When a technician unlocks a drive tray, its lever should come out by itself, through 60 degrees, whichever way up the server is mounted. The lever weighs about 4 g, with its centre of mass some 15 mm from the axis. This spring moves it.

Datum: pivot axis, x rearward, y left, z up from the seat on the lever's hub. A 3.5 pin runs through the middle. The housing's roof is at z = 3.2. The lever offers a wall at x = −2.6, running left to y = 6.6, and turns anticlockwise seen from above as it opens. The housing offers a fixed face at x = 4.2, from y = 2 to 4.7. Both positions are with the lever shut. Closing the lever by hand should hardly feel the spring. We need 200,000 a year, for indoor use.

The lever's weight asks for 0.004 × 9.8 × 15 = 0.6 N mm, so very little spring is enough. The difficulty is the 3.2 mm of height.

A torsion coil of 0.4 mm stainless 301 wire, with 5.4 turns at a pitch of 0.45 when the lever is shut, stands 2.8 high. Its mean diameter is 4.4, which leaves 0.25 round the pin when the lever is shut and the coil at its tightest.

Two straight legs leave the coil to the left. The lower one, 5.75 long, lies along the lever's wall; the upper one, 4.95 long, ends against the fixed face. Opening unwinds the coil. The model shows the spring with the lever shut. It must be made 90 degrees slacker, with its legs 116 degrees apart instead of 26, which gives 5.2 turns at a mean diameter of 4.6.

Wound up by 90 degrees when shut, it gives 190,000 × 0.4⁴ × 0.25/(10.8 × 4.4 × 5.4) = 4.7 N mm. At 60 degrees a third of that is left, 1.6 N mm, still over twice the moment of the lever's weight. At the lever's tip, 47 mm out, the spring gives 0.1 N at most.

The model, in CadQuery:

```python
"""Handle spring, as it lies wound up by 90 degrees with the lever shut.

z = 0 is the middle of the lower leg's wire, 0.2 above the seat on the lever's hub.
"""

import math

import cadquery as cq

coil_wire = 0.4
coil_r = 2.2
coil_pitch = 0.45
coil_turns = 5
leg_angles, leg_lengths = (92, 66), (5.75, 4.95)  # the legs on the handle and on the bezel
coil_angle = 360 * coil_turns + 180 + leg_angles[1] - leg_angles[0]
coil_rise = coil_pitch * coil_angle / 360
leg_ways = [cq.Vector(math.cos(math.radians(angle)), math.sin(math.radians(angle)), 0) for angle in leg_angles]
leg_roots = [
    (-leg_ways[0].y * coil_r, leg_ways[0].x * coil_r, 0),
    (leg_ways[1].y * coil_r, -leg_ways[1].x * coil_r, coil_rise),
]

coil = cq.Wire.makeHelix(coil_pitch, coil_rise, coil_r)
spring = (
    cq.Workplane(cq.Plane(origin=(coil_r, 0, 0), xDir=(1, 0, 0), normal=(0, 2 * math.pi * coil_r, coil_pitch)))
    .circle(coil_wire / 2)
    .sweep(coil, isFrenet=True)
    .rotate((0, 0, 0), (0, 0, 1), leg_angles[0] + 90)
)

for root, way, reach in zip(leg_roots, leg_ways, leg_lengths):
    end = spring.faces(cq.selectors.NearestToPointSelector(root)).val()
    spring = spring.union(cq.Workplane(obj=cq.Solid.extrudeLinear(end, way * reach)))

result = spring
```
